A soft polyurethane impeller, Ø168 and with a 16 mm thick shroud, is cast round a hub that must pass it up to 17 N·m from the pump shaft without slipping or creeping along. The shaft's Ø19.98 seat runs 27 mm down from a shoulder that stops the hub, with a 6 × 6 × 20 round-ended key in it that stands 2.5 mm proud; below, a washer of 13 mm bore and 32 mm outside and an M12 nut hold the hub up. It runs in abrasive water, comes off when the impeller is worn, and is needed 200 times a year.

Round steel would hold the polyurethane by its bond alone. Hexagon bar, 36 mm across flats, drives it by shape and costs no milling; a groove 6 mm wide and 2 mm deep in the flats, turned round the middle, fills with polyurethane and stops it creeping lengthwise. The bar is stainless 304, because of the water.

The hub is 28 mm long, 1 mm more than the shaft's seat. The washer therefore presses on the hub and draws it against the shoulder; at 27 mm it would land on the end of the seat.

The bore is reamed to 20 H7, so the hub slides off for a change, and has a 0.6 mm lead-in at both ends. The keyway is broached right through and leaves about 3 mm under the groove. At 17 N·m the key presses with 1,700 N on 14 × 2.5 mm, or 49 MPa, which 304 bears easily.

CAD program (OpenSCAD, mm):

```openscad
// Impeller hub.

$fn = 96;
eps = 0.01;

INSERT_GROOVE = [2, 6];  // depth and width
HUB_H = 28;
HUB_D = 36;
HUB_BORE = 20;

// A plain ring about z.
module sleeve(bore, outside, low, high) {
    rotate_extrude()
        translate([bore / 2, low])
            square([(outside - bore) / 2, high - low]);
}

// The room of a groove round z.
module groove(root, low, high) {
    sleeve(root, root + 20, low, high);
}

HUB_KEY = [6, 6, 20];
HUB_KEYWAY = HUB_BORE / 2 + 2.8;

// A piece of hexagon bar with a groove that keys the polyurethane.
module insert_blank(flats, length) {
    difference() {
        cylinder(r = flats / 2 / cos(30), h = length, $fn = 6);
        groove(flats - 2 * INSERT_GROOVE[0],
               (length - INSERT_GROOVE[1]) / 2,
               (length + INSERT_GROOVE[1]) / 2);
    }
}

// The room of an H7 bore with a lead-in at each end and a DIN 6885 keyway toward +x.
module keyed_bore(bore, length, keyway, width) {
    r = bore / 2;
    rotate_extrude()
        polygon([
            [0, -eps],
            [r + 0.6 + eps, -eps],
            [r, 0.6],
            [r, length - 0.6],
            [r + 0.6 + eps, length + eps],
            [0, length + eps]
        ]);
    translate([0, -width / 2, -eps])
        cube([keyway, width, length + 2 * eps]);
}

difference() {
    insert_blank(HUB_D, HUB_H);
    keyed_bore(HUB_BORE, HUB_H, HUB_KEYWAY, HUB_KEY[0]);
}
```
